Eight modules of switchgear hang on this piece inside a plastic box. Their feet fit the EN 60715 profile, 35 × 7.5 mm in 1 mm metal. Measured along it from the midpoint between its two M4 fixing screws, which are at ±50 mm, the devices fill −74.0 to 68.4. The box walls stand at ±74.4. The left wall keeps the row from sliding off that way; on the right it must be held too. The devices weigh under 1 kg together and are slid on from the left during assembly, before the piece goes into the box. The air inside is dry but reaches 80 °C. The yearly need is 20,000.

The standard sets the section, so the open questions are the ends and the way of making it. A bought end clamp takes 6 mm or more, and only 6 mm is left between the row and the right wall. The rail therefore carries its own stop, a tab 12 mm wide bent up from the trough's floor. It stands 3 mm above the front face, 0.4 mm from the last device.

That tab rules out plain rail cut to length. Each piece is slotted and blanked from 1 mm DC01 strip, then formed with its stop, with 0.8 mm inner bends, and zinc plated.

Without the tab the rail is 141 mm long and ends 0.9 mm from the left wall. Four slots of 15 × 5.3 mm at 25 mm pitch put the leftmost over one fixing screw. The other screw, next to the stop, has a round 4.5 mm hole, which sets the rail lengthwise to 0.25 mm either way. With a slot there too, the rail could shift 5.5 mm either way until the screws are tight, while the row has only 0.8 mm of play between the stop and the left wall. The left end stays open, so the devices slide on from there up to the stop.

CAD program (CadQuery, mm):

```python
"""Rail."""

import cadquery as cq

RAIL_ENDS, RAIL_W, RAIL_H, RAIL_T, RAIL_TROUGH, RAIL_BEND = (-73.5, 67.5), 35, 7.5, 1, 27, 0.8
RAIL_SLOT, RAIL_PITCH, RAIL_SLOTS = (15, 5.3), 25, 4
RAIL_HOLE, RAIL_HOLE_X = 4.5, 50  # round, for the screw next to the stop: it sets the rail lengthwise
RAIL_HALF = [
    (RAIL_TROUGH / 2, -RAIL_H),
    (RAIL_TROUGH / 2, -RAIL_T),
    (RAIL_W / 2, -RAIL_T),
    (RAIL_W / 2, 0),
    (RAIL_TROUGH / 2 - RAIL_T, 0),
    (RAIL_TROUGH / 2 - RAIL_T, RAIL_T - RAIL_H),
]
RAIL_STOP_W, RAIL_STOP_X = 12, 69.3  # the row of devices stands between this tab and the left wall
STOP_IN, STOP_OUT = RAIL_STOP_X - RAIL_T / 2, RAIL_STOP_X + RAIL_T / 2
RAIL_STOP = [
    (RAIL_ENDS[1] - 1, -RAIL_H),
    (STOP_OUT, -RAIL_H),
    (STOP_OUT, 3),
    (STOP_IN, 3),
    (STOP_IN, RAIL_T - RAIL_H),
    (RAIL_ENDS[1] - 1, RAIL_T - RAIL_H),
]


def mirrored(half):
    return [(-a, b) for a, b in reversed(half)] + half


def at_bend(edge):
    """True for the edges of the trough walls, false for those of the rail's rims."""
    return abs(edge.Center().y) < RAIL_TROUGH / 2 + RAIL_T


# inner bends first, then the outer ones
rail = (
    cq.Workplane("YZ", origin=(RAIL_ENDS[0], 0, 0))
    .polyline(mirrored(RAIL_HALF))
    .close()
    .extrude(RAIL_ENDS[1] - RAIL_ENDS[0])
)
rail = rail.edges("|X").edges("not(<Z or >Z)").filter(at_bend).fillet(RAIL_BEND)
rail = rail.edges("|X").edges("<Z or >Z").filter(at_bend).fillet(RAIL_BEND + RAIL_T)

stop = (
    cq.Workplane("XZ")
    .polyline(RAIL_STOP)
    .close()
    .extrude(RAIL_STOP_W / 2, both=True)
    .edges(cq.selectors.NearestToPointSelector((STOP_IN, 0, RAIL_T - RAIL_H)))
    .fillet(RAIL_BEND)
    .edges("|Y and >X and <Z")
    .fillet(RAIL_BEND + RAIL_T)
)

slots = (
    cq.Workplane("XY", origin=(-RAIL_PITCH / 2, 0, 0))  # the leftmost lies over the other screw
    .rarray(RAIL_PITCH, 1, RAIL_SLOTS, 1)
    .slot2D(*RAIL_SLOT)
    .extrude(-RAIL_H)
)
hole = cq.Workplane("XY", origin=(RAIL_HOLE_X, 0, 0)).circle(RAIL_HOLE / 2).extrude(-RAIL_H)

result = rail.union(stop).cut(slots).cut(hole)
```
